The guard hoop over a slope mower ends in a front upright, bolted flat against the inside of the side plate. Heights are from the upright's foot. Two M8 bolts cross it at 18 and 58 mm, each in a spacer tube of 14 mm outside diameter. Above, it meets an arch of 40 × 20 × 2 mm tube, 40 mm deep in the side view; the arch's outer radius is 500 mm about an axis 100 mm below the foot and 360 mm behind the upright's centre line. A sheet cover is screwed to the front face at 102 and 187 mm, in M5 rivet nuts that need 7 mm holes. If the mower lies on its hoops, each upright takes about 390 N sideways at the arch's crown, 400 mm up. Outdoor use; 600 a year.

Using the arch's own section, 40 × 20 × 2 mm S235 tube, lets the two meet wall to wall. A single mitre, 225 mm up at the front and 210 mm at the back, follows the chord across the arch's depth, so the joint closes with one straight saw cut.

The weakest place is the upper bolt: 390 N × 342 mm = 133 Nm. With the 14.2 mm holes taken out and the spacer not counted, the section modulus is about 910 mm³, which gives 146 MPa. That holds for a mower at rest; a hard roll may bend the post. The spacers fill the cross holes, so the bolts don't crush the 2 mm walls. Two 7 mm holes in the front wall only take the rivet nuts.

The part in CadQuery (millimetres):

```python
"""Front post."""

import math
import cadquery as cq

FRONT_X = 345
HOOP_W, HOOP_D, HOOP_T = 20, 40, 2
ARCH_X, ARCH_Z, ARCH_R = -35, 198, 500
FRONT_POST_X = FRONT_X - HOOP_D / 2
FRONT_POST_Z = 298
FRONT_POST_BOLTS = (316, 356)
POST_SLEEVE = 14
HOOD_SCREW_Z = (400, 485)
RIVET_HOLE = 7


def arch_z(x, radius):
    return ARCH_Z + math.sqrt(radius ** 2 - (x - ARCH_X) ** 2)


def mitre(post_x):
    """The outer and the inner corner where a post meets the arch."""
    out = math.copysign(HOOP_D / 2, post_x)
    return (post_x + out, arch_z(post_x + out, ARCH_R)), (post_x - out, arch_z(post_x - out, ARCH_R - HOOP_D))


post_x = FRONT_POST_X
foot = FRONT_POST_Z
bolts = FRONT_POST_BOLTS
rivet_nuts = HOOD_SCREW_Z

(outer_x, outer_z), (inner_x, inner_z) = mitre(post_x)

bore = (
    cq.Workplane("XY")
    .rect(HOOP_D - 2 * HOOP_T, HOOP_W - 2 * HOOP_T)
    .extrude(outer_z - foot + 1)
    .edges("|Z")
    .fillet(0.5 * HOOP_T)
)
bolt_holes = (
    cq.Workplane("XZ")
    .pushPoints([(0, z - foot) for z in bolts])
    .circle(POST_SLEEVE / 2 + 0.1)
    .extrude(HOOP_W, both=True)
)
rivet_holes = (
    cq.Workplane("YZ", origin=(HOOP_D / 2, 0, 0))
    .pushPoints([(0, z - foot) for z in rivet_nuts])
    .circle(RIVET_HOLE / 2)
    .extrude(-(HOOP_T + 1))
)

tube = (
    cq.Workplane("XZ")
    .polyline([
        (inner_x - post_x, 0),
        (outer_x - post_x, 0),
        (outer_x - post_x, outer_z - foot),
        (inner_x - post_x, inner_z - foot),
    ])
    .close()
    .extrude(HOOP_W / 2, both=True)
    .edges("|Z")
    .fillet(1.5 * HOOP_T)
    .cut(bore)
    .cut(bolt_holes)
    .cut(rivet_holes)
)

result = tube
```
